A closed vacuum breaker must ignore its CLOSE button and coil, so this part blocks a 6 mm pin on the closing hook until the breaker is open. It pivots on an 11.95 mm journal with 4.5 mm between shoulder and circlip; from that axis the pin lies 6.2 mm behind and 90.2 mm below, drops 5.6 mm when free, and can press down with 80 N × 23.5/32.4 = 58 N, and on opening a dog's underside, sloping 13° down to the rear, arrives 26 mm behind and 15.3 mm above to swing the part clear. A spring with a 1 mm leg, hooked in 11 mm ahead and 19 mm below, returns it, and a roller in the same plane sweeps a circle 67 mm across, centred 23 mm behind and 45 mm below; yearly need 1,500.

Pivot, pin and dog all lie in one plane, so a flat lever can do the whole job. It is laser-cut from 4 mm S355, reamed for its journal and blackened, and has 0.5 mm of side play.

- A shelf lies 0.3 mm under the pin. It rises 0.7 mm over its 6 mm toward the tip, so the pin's load draws it in. The pin sits 6.2 mm behind the pivot, and on a level shelf that load would push the lever out.
- The tail ends in a 4 mm radius, on which the dog slides. The dog turns the lever by 6°, which takes the shelf 3.8 mm clear of the pin.
- The spine bows forward round the roller's circle and clears it by 1 mm.
- The spine is 10.5 mm wide there, 23 mm from the load's line: 58 × 23/(4 × 10.5²/6) = 18 MPa.
- A 1.2 mm hole takes the spring's leg.

The part in build123d (millimetres):

```python
"""Interlock lever. Its shelf lies under the closing hook's pin, so that neither button nor coil can free the springs. Only when the output is open does the stop dog press its tail and swing it clear."""

import math
from build123d import *

ORIGIN = (0, 0)


def polar(centre, radius, angle):
    return (centre[0] + radius * math.cos(math.radians(angle)), centre[1] + radius * math.sin(math.radians(angle)))


def heading(start, end):
    return math.degrees(math.atan2(end[1] - start[1], end[0] - start[0]))


def acos(ratio):
    return math.degrees(math.acos(ratio))


def tangent(radius, point, side):
    """Where a line from this point touches a circle about the origin, on the left (1) or right (-1)."""
    return polar(ORIGIN, radius, heading(ORIGIN, point) + side * acos(radius / math.hypot(*point)))


def swung(point, centre, angle):
    return polar(centre, math.dist(centre, point), heading(centre, point) + angle)


def seen_from(centre, point, angle=0):
    """A place in the coordinates of a piece that sits on centre, turned by angle."""
    return polar(ORIGIN, math.dist(centre, point), heading(centre, point) - angle)


LARGE_PIN = 6
LEG_HOLE = 1.2
CAM = (80, 192)
ANCHOR = (144, 36)
LATCH = (57, 237)
CLOSE = (31, 143)
SHAFT = 12
OVER_CENTRE = 10
DISCHARGED = heading(CAM, ANCHOR) + 360
CHARGED = DISCHARGED - 180 + OVER_CENTRE
STOP_R = 25
STOP_AT = heading(CAM, CLOSE) + acos(STOP_R / math.dist(CAM, CLOSE)) - CHARGED  # the roller pulls in line with the closing shaft
STOP = polar(CAM, STOP_R, STOP_AT)
STOP_CHARGED = swung(STOP, CAM, CHARGED)
HOOK_AT = heading(CLOSE, STOP_CHARGED)
HOOK_HOLES = [swung(p, ORIGIN, HOOK_AT) for p in ((17, -5.2), (31, -9.5))]  # they hold the arm for milling; the second then takes the interlock pin
DAMPER = (121.5, 244)
LOCK_X, LOCK_SWING, LOCK_GAP, LOCK_TAIL = (18.3, 22.3), -6, 0.3, 4
LOCK_PIN = (CLOSE[0] + HOOK_HOLES[1][0], CLOSE[1] + HOOK_HOLES[1][1])
LOCK_SPRING_HOLE = (46, 218)
DOG_HEEL, DOG_SLOPE = (DAMPER[0] - 2.5, DAMPER[1]), 167  # the underside of the stop dog's arm, when open
LOCK_TOE = polar(polar(DOG_HEEL, 37, DOG_SLOPE), LOCK_TAIL, DOG_SLOPE + 90)


def outline(*corners):
    """A face through corners (x, y) or (x, y, radius)."""
    ends = []
    for k, corner in enumerate(corners):
        here = Vector(*corner[:2])
        a, b = ((Vector(*corners[j % len(corners)][:2]) - here).normalized() for j in (k - 1, k + 1))
        if len(corner) == 2:
            ends.append([here])
        else:
            half, r = math.radians(a.get_angle(b)) / 2, corner[2]
            ends.append([here + a * (r / math.tan(half)), here + (a + b).normalized() * (r / math.sin(half) - r), here + b * (r / math.tan(half))])
    with BuildSketch(mode=Mode.PRIVATE) as sketch:
        with BuildLine():
            for before, end in zip(ends[-1:] + ends, ends):
                if (before[-1] - end[0]).length > 1e-6:
                    Line(before[-1], end[0])
                if len(end) == 3:
                    ThreePointArc(*end)
        make_face()
    return sketch.sketch


def lever_face(*eyes):
    """A face wrapped round eyes (centre, radius), listed anticlockwise."""
    normals = [heading(a, b) - acos((ra - rb) / math.dist(a, b)) for (a, ra), (b, rb) in zip(eyes, eyes[1:] + eyes[:1])]
    with BuildSketch(mode=Mode.PRIVATE) as sketch:
        with BuildLine():
            for k, eye in enumerate(eyes):
                start, end = normals[k - 1], normals[k]
                ThreePointArc(polar(*eye, start), polar(*eye, start + (end - start) % 360 / 2), polar(*eye, end))
                Line(polar(*eye, end), polar(*eyes[(k + 1) % len(eyes)], end))
        make_face()
    return sketch.sketch


def discs(d, *places):
    with BuildSketch(mode=Mode.PRIVATE) as sketch:
        with Locations(*(places or [ORIGIN])):
            Circle(d / 2)
    return sketch.sketch


def blended(radius, *faces):
    """These faces as one, with a cutter's radius in every inside corner."""
    with BuildSketch(mode=Mode.PRIVATE) as sketch:
        add(faces)
        face = sketch.face()
        fillet([v for v in face.vertices() if sum(face.is_inside(polar((v.X, v.Y), 0.05, a)) for a in range(1, 360, 5)) > 37], radius)
    return sketch.sketch


def pad(sketch, start, end, plane=Plane.XY, mode=Mode.ADD):
    extrude(plane.offset(start) * sketch, amount=end - start, dir=plane.z_dir, mode=mode)


def pocket(sketch, start=-400, end=400, plane=Plane.XY):
    pad(sketch, start, end, plane, Mode.SUBTRACT)


y, z = seen_from(LATCH, LOCK_PIN)
throat, tip, shelf = y - LARGE_PIN / 2, y + LARGE_PIN / 2, z - LARGE_PIN / 2 - LOCK_GAP
draw = 0.35  # the pin's load draws the shelf in
hub, front, back = 9.5, [(-22, -25, 40), (-22, -64, 40)], [(-11.5, -61, 30), (-11.5, -30, 30)]
spine = outline(tangent(hub, front[0][:2], -1), *front, (throat - 5, shelf - 7, 5), (tip, shelf - 7, 1), (tip, shelf + draw, 0.5), (throat, shelf - draw, 1), (throat, z + 7, 10), *back,
                tangent(hub, back[-1][:2], 1))
with BuildPart() as lever:
    pad(blended(3, spine, lever_face((ORIGIN, hub), (seen_from(LATCH, LOCK_TOE, LOCK_SWING), LOCK_TAIL))), *LOCK_X)
    pocket(discs(SHAFT))
    pocket(discs(LEG_HOLE, seen_from(LATCH, LOCK_SPRING_HOLE)))

result = lever.part
```
